An obstacle scanner looks out through an opening in a cart's front apron. Please design what it hangs from; we build 200 carts a year.

The datum is the front frame pipe, 28 mm in diameter, running across the cart. Two M6 screws come down through it at 20 mm either side of the centre, and only their tips can be reached from below.

The scanner weighs 0.35 kg. Its flat back stands 16 mm ahead of the pipe's axis, with two M4 threads 56 mm apart, 57 mm below the axis. Its lead leaves the back 15 mm lower, and the lead's plug needs a 17 mm hole.

The apron's rear face is 18 mm ahead of the axis. Its opening is 156 mm wide and reaches 86 mm below the pipe's underside. The apron's top flange is cut away over the same width. No finger may get through the opening round the scanner.

The bracket has two tasks: to hold a light scanner and to close the opening behind it. One folded angle of 2 mm DC01 does both. It is lasered, bent once and powder coated black, so that it recedes behind the apron.

The top flange lies against the pipe's underside, in the gap in the apron's flange. At 154 mm wide it has 1 mm of room each side. Two M6 clinch nuts take the screws from above, so no spanner is needed below.

The front wall drops 116 mm, which is 30 mm past the opening's lower edge. It stands 2 mm behind the apron, so no finger gets through below the scanner, and 1 mm slits stay open at the sides.

Two 4.5 mm holes hold the scanner from behind. The 17 mm hole lets the plug through; a slit grommet then closes it round the lead.

CAD program (CadQuery, mm):

```python
"""Scanner bracket. Origin in the middle of the top front edge."""

import cadquery as cq

BOTH = (1, -1)
CLEAR = {3: 3.4, 4: 4.5, 5: 5.5, 6: 6.6, 8: 9}  # clearance holes
CLINCH = {3: (4.2, 6.3, 1.5), 4: (5.4, 7.9, 2), 5: (6.4, 8.7, 2), 6: (8.7, 11, 4)}  # hole, body, height
PLUG_WAY = 17
PIPE_R = 14
LOW_Z = 270
MEMBER_TOP = LOW_Z - PIPE_R
NOSE_T = 2
BRACKET_HEAD = 30
BRACKET_DROP = 116
OPENING_HALF = 78
SCANNER_BOLT_X = 20
SCANNER_Y, SCANNER_Z, SCANNER_PITCH, SCANNER_LEAD = -16, 213, 56, 15

scanner = SCANNER_Z - MEMBER_TOP
bend = 2 * NOSE_T  # outside radius; the inside radius is NOSE_T

bracket = (
    cq.Workplane("YZ")
    .moveTo(BRACKET_HEAD, 0)
    .lineTo(bend, 0)
    .tangentArcPoint((0, -bend), relative=False)
    .lineTo(0, -BRACKET_DROP)
    .lineTo(NOSE_T, -BRACKET_DROP)
    .lineTo(NOSE_T, -bend)
    .tangentArcPoint((bend, -NOSE_T), relative=False)
    .lineTo(BRACKET_HEAD, -NOSE_T)
    .close()
    .extrude(OPENING_HALF - 1, both=True)
)
bracket = (
    bracket.faces(">Z")
    .workplane(origin=(0, 0, 0))
    .pushPoints([(s * SCANNER_BOLT_X, -SCANNER_Y) for s in BOTH])
    .hole(CLINCH[6][0], NOSE_T)
)
bracket = (
    bracket.faces("<Y")
    .workplane(origin=(0, 0, 0))
    .pushPoints([(s * SCANNER_PITCH / 2, scanner) for s in BOTH])
    .hole(CLEAR[4], NOSE_T)
    .pushPoints([(0, scanner - SCANNER_LEAD)])
    .hole(PLUG_WAY, NOSE_T)
)

result = bracket
```
